- The fixed track of a horizontal belt axis with 350 mm of travel. Datum: its mounting face, on its centreline.
- Behind: a flat beam, with five M5 screws 110 mm apart on the centreline.
- The carriage, 136 mm long with its belt clamps, runs on grooved rollers along two hardened 6 mm shafts, 30 mm apart and 24 mm from the datum. The track must hold these.
- A 15 mm belt's return run passes inside, 12 mm from the datum. The belt clamp, 26 mm wide, dips to 30.5 mm. The carriage's underside lies 35 mm from the datum, and its keel, also 26 mm wide, dips to 29 mm.
- An end block at each end, with M4 screws at ±16.5 mm, 5.5 mm from the datum. Each has 8 mm bumpers.
- A home switch and a cable chain are fixed along the sides with M3 square nuts, 5.5 mm wide.
- Moving weight: 51 N.
- 100 a year, plus 100 vertical tracks of 261 mm that can share the section.

Carriage, travel and bumpers add up to 136 + 350 + 16 = 502 mm. I make it 510 mm, which leaves 8 mm of overrun in all.

Every feature but the end threads runs the full length, so it is extruded in 6063-T6, sawn, and tapped M4, 12 mm deep. Both tracks need 77 m a year from one die; milling these undercuts bar by bar would cost far more work.

The section is 45 x 34 mm, with an open track 27 mm wide. Its floor at 9 mm clears the belt by 3 mm. Each shaft slides into a 6.2 mm groove and is bonded. The groove's centre lies 1.5 mm behind the track's wall, so the metal closes round more than half of the shaft and holds it even if the bond fails.

A T-slot in the back takes M5 nuts, so the beam's screws need no drilled holes here. Smaller slots in both sides take the M3 nuts.

CAD program (CadQuery, mm):

```python
"""X profile."""

import math
import cadquery as cq

SIDES = (-1, 1)
PITCH = 0.7
PROFILE_L = 510
PROFILE_W, PROFILE_H, LIP_R = 45, 34, 3.5
TRACK_W = 27
TRACK_FLOOR = 9
GUIDE_D = 6
GUIDE_Y = 15
GUIDE_Z = 24
GUIDE_SEAT = GUIDE_D + 0.2  # the shafts slide in, and are bonded
SIDE_SLOT_Z, SIDE_SLOT, BACK_SLOT = 15, (3.5, 1.5, 6, 5), (6, 2, 10.6, 6.6)  # mouth, lip, pocket, depth
PORT_Y, PORT_Z = 16.5, 5.5
SCREW_D, SCREW_DEPTH = 4, 12  # end block screws


def mirrored(half):
    """The corners of an outline that is symmetric about x = 0."""
    return half + [(-x, y) for x, y in reversed(half)]


def profile_section():
    """An open track, a T-slot in the back and one in each side."""
    edge, track = PROFILE_W / 2, TRACK_W / 2
    mouth, lip, pocket, depth = BACK_SLOT
    half = [(pocket / 2, depth), (pocket / 2, lip), (mouth / 2, lip), (mouth / 2, 0), (edge, 0)]
    mouth, lip, pocket, depth = SIDE_SLOT
    slot = [(edge, mouth / 2), (edge - lip, mouth / 2), (edge - lip, pocket / 2), (edge - depth, pocket / 2)]
    half += [(y, SIDE_SLOT_Z - z) for y, z in slot] + [(y, SIDE_SLOT_Z + z) for y, z in reversed(slot)]
    half += [(edge, GUIDE_Z), (edge - 0.8, GUIDE_Z + 1), (edge, GUIDE_Z + 2), (edge, PROFILE_H), (track, PROFILE_H), (track, TRACK_FLOOR)]
    return mirrored(half)


def tapped_hole():
    """The thread and the drilled hole under it, from the origin along +x."""
    r, core_r = SCREW_D / 2, (SCREW_D - PITCH) / 2
    depth = SCREW_DEPTH + 3 * PITCH
    tip = depth + core_r * math.tan(math.radians(20))
    return (
        cq.Workplane("XY")
        .polyline([(0, 0), (0, r), (SCREW_DEPTH, r), (SCREW_DEPTH, core_r), (depth, core_r), (tip, 0)])
        .close()
        .revolve(360, (0, 0, 0), (1, 0, 0))
    )


def make_x_profile():
    bar = cq.Workplane("YZ").polyline(profile_section()).close().extrude(PROFILE_L / 2, both=True)
    bar = bar.edges("|X and >Z").fillet(LIP_R)
    bar = bar.edges("|X and <Z").edges("<Y or >Y").fillet(1)
    bar = bar.faces(cq.selectors.NearestToPointSelector((0, 0, TRACK_FLOOR))).edges("|X").fillet(1)

    # a groove for each guide shaft
    guides = (
        cq.Workplane("YZ")
        .pushPoints([(s * GUIDE_Y, GUIDE_Z) for s in SIDES])
        .circle(GUIDE_SEAT / 2)
        .extrude(PROFILE_L / 2, both=True)
    )
    bar = bar.cut(guides)

    # end block screws
    for s in SIDES:
        hole = tapped_hole().translate((-PROFILE_L / 2, s * PORT_Y, PORT_Z))
        bar = bar.cut(hole).cut(hole.mirror("YZ"))
    return bar


result = make_x_profile()
```
